This is the turning half of a rotary platform for ultra-high vacuum, 40 a year. Heights count from the chamber's sealing face. At 48 mm it takes an instrument's CF100 flange (ISO 3669, copper gasket, 16 through holes for M8 on 130.3 mm), and a 104 mm bore stays clear. Three seals with free lips of 154.5 mm wipe it on 155 mm, at 7.3, 16.3 and 25.3 mm. A bearing of 160 x 176 x 8 mm, in bearing steel, stands at 30.5 mm; its clamp, and a gear wheel with a 142 mm bore, each bring eight M3 screws on 150.4 mm. Inside, a fixed core of 143 mm reaches 22 mm, and a liner of 110 mm reaches 36.2 mm. Air and instrument press down with 3.1 kN, the wheel gives up to 190 N m, and the bake is at 150 C.

Seals, bearing and wheel must all run about one axis, so sleeve, bearing seat and wheel pilot are ground in one holding. The rest is turned from 304L hollow bar, with the knife edge for the gasket.

The sleeve is ground to Ra 0.2 for the seals. Its end tapers to 153.4 mm, so it enters the 154.5 mm lips without catching them. Full diameter starts at 6.8 mm, just below the first lip. Bored to 146 mm, the sleeve clears the core by 1.5 mm.

In the bake, stainless steel outgrows the bearing ring by 160 x 5.1 x 10^-6 x 130 = 0.106 mm. A seat of 159.96 mm therefore ends only 0.066 mm tight.

The M8 threads are blind, and 5.7 mm of metal remains below their drill points. The bearing clamp's eight M3 screws can carry the 3.1 kN alone, at 0.39 kN each. A pin in a 4 mm hole keeps the wheel from creeping.

The part in CadQuery (millimetres):

```python
"""Rotor. Turning half: CF100 face on z = 0, bearing seat, and the ground sleeve that runs in the seals."""

from math import radians, tan
import cadquery as cq

PITCH = {2: 0.4, 2.5: 0.45, 3: 0.5, 4: 0.7, 5: 0.8, 6: 1, 8: 1.25}
TAP_DRILL = {2: 1.6, 2.5: 2.05, 3: 2.5, 4: 3.3, 5: 4.2, 8: 6.8}
TAP_DEPTH = {2: 5, 2.5: 7, 3: 8, 4: 8.5, 5: 7.5, 8: 12}
DRILL_POINT = 118
DOWEL_PRESS, REAM_STOCK, REAM_RUN_OUT = 0.02, 0.2, 0.5
EDGE = 0.4
CF100_RECESS, CF100_KNIFE, CF100_CIRCLE, CF100_BOLTS = 120.6, 115.3, 130.3, 16
KNIFE_TIP, KNIFE_FLOOR, KNIFE_ANGLE, KNIFE_BACK = 0.65, 1.2, 20, 0.3
SLEEVE_D = 155
LEAD_ANGLE = 20
SLEEVE_LEAD_IN = 2.2
SLEEVE_LEAD_STEP = SLEEVE_LEAD_IN * tan(radians(LEAD_ANGLE))
MAIN_BORE = 160
MAIN_W = 8
MAIN_Z = 30.5
MAIN_SEAT_D = MAIN_BORE - 0.04  # in a bake the seat outgrows the inner ring by 0.106: this play and the bearing's own take it up
MAIN_LAND = 2.5
SHOULDER_T = 1.5
SHIM_T = 0.91
DRIVE_PIN_D = 4
DRIVE_PIN_SEAT = 5
CLAMP_Z = MAIN_Z + MAIN_W
SHIM_Z = CLAMP_Z - SHIM_T
DRIVE_HOLE_L = DRIVE_PIN_SEAT + REAM_RUN_OUT
BORE_D = 104
FACE_Z = 48
FACE_D = 142
JOINT_Z = 37
SLEEVE_BORE, SLEEVE_Z, ROTOR_ROOF_Z, ROTOR_NECK_D = 146, 4.6, 24.5, 113
WHEEL_PLAY = 0.02
WHEEL_CIRCLE = 150.4
WHEEL_SCREWS = 8


def circle_z(d, count, z, start=0):
    """Places on a bolt circle about z."""
    return cq.Workplane("XY", origin=(0, 0, z)).polarArray(d / 2, start, 360, count)


def revolve_z(points, datum=0):
    """Ring turned from its half section (radius, level), with its origin at the level datum."""
    half = cq.Workplane("XZ").polyline([(r, z - datum) for r, z in points]).close()
    return half.revolve(360, (0, 0, 0), (0, 1, 0))


def knife_edge(bore, knife, recess, face, inward):
    """Section of a CF face from its bore to the top of the gasket recess."""
    foot = KNIFE_TIP + (recess - knife) / 2 * tan(radians(KNIFE_ANGLE))
    depths = [(bore / 2, KNIFE_FLOOR), (knife / 2 - KNIFE_BACK, KNIFE_FLOOR), (knife / 2, KNIFE_TIP), (recess / 2, foot), (recess / 2, 0)]
    return [(r, face + inward * depth) for r, depth in depths]


def point_depth(d):
    return d / 2 / tan(radians(DRILL_POINT / 2))


def stepped_hole(*steps):
    """A hole of (diameter, depth) steps, sunk along -z from the origin."""
    outline = [(0, steps[0][1]), *steps] + [(0, steps[-1][1])] * (steps[-1][0] > 0)
    return revolve_z([(d / 2, -depth) for d, depth in outline])


def drill_depth(d):
    """A blind thread is drilled three pitches deeper than it is tapped."""
    return TAP_DEPTH[d] + 3 * PITCH[d]


def tapped_hole(d):
    core, depth, drilled = TAP_DRILL[d], TAP_DEPTH[d], drill_depth(d)
    return stepped_hole((d, -1), (d, depth), (core, depth), (core, drilled), (0, drilled + point_depth(core)))


def dowel_hole(d, depth):
    """Flat-bottomed, and reamed for a press fit to just short of its floor."""
    reamed = depth - REAM_RUN_OUT
    return stepped_hole((d - DOWEL_PRESS, 0), (d - DOWEL_PRESS, reamed), (d - REAM_STOCK, reamed), (d - REAM_STOCK, depth))


ROTOR_BOLT_HOLES = circle_z(CF100_CIRCLE, CF100_BOLTS, 0, 180 / CF100_BOLTS)
ROTOR_CLAMP_HOLES = circle_z(WHEEL_CIRCLE, 2 * WHEEL_SCREWS, SHIM_Z - FACE_Z)  # screws of the wheel and of the inner clamp alternate
ROTOR_PIN_HOLE = circle_z(WHEEL_CIRCLE, 1, SHIM_Z - FACE_Z, 90 / WHEEL_SCREWS)

pilot, seat, sleeve = (FACE_D - WHEEL_PLAY) / 2, MAIN_SEAT_D / 2, SLEEVE_D / 2
rotor = revolve_z([
    *knife_edge(BORE_D, CF100_KNIFE, CF100_RECESS, FACE_Z, -1),
    (pilot - EDGE, FACE_Z), (pilot, FACE_Z - EDGE), (pilot, SHIM_Z),
    (seat - EDGE, SHIM_Z), (seat, SHIM_Z - EDGE), (seat, MAIN_Z),
    (seat + MAIN_LAND, MAIN_Z), (seat + MAIN_LAND, MAIN_Z - SHOULDER_T), (sleeve, MAIN_Z - SHOULDER_T),
    (sleeve, SLEEVE_Z + SLEEVE_LEAD_IN), (sleeve - SLEEVE_LEAD_STEP, SLEEVE_Z), (SLEEVE_BORE / 2, SLEEVE_Z),
    (SLEEVE_BORE / 2, ROTOR_ROOF_Z), (ROTOR_NECK_D / 2, ROTOR_ROOF_Z), (ROTOR_NECK_D / 2, JOINT_Z),
    (BORE_D / 2, JOINT_Z)], FACE_Z)

result = (
    rotor
    .cut(ROTOR_BOLT_HOLES.eachpoint(tapped_hole(8), True))
    .cut(ROTOR_CLAMP_HOLES.eachpoint(tapped_hole(3), True))
    .cut(ROTOR_PIN_HOLE.eachpoint(dowel_hole(DRIVE_PIN_D, DRIVE_HOLE_L), True))
)
```
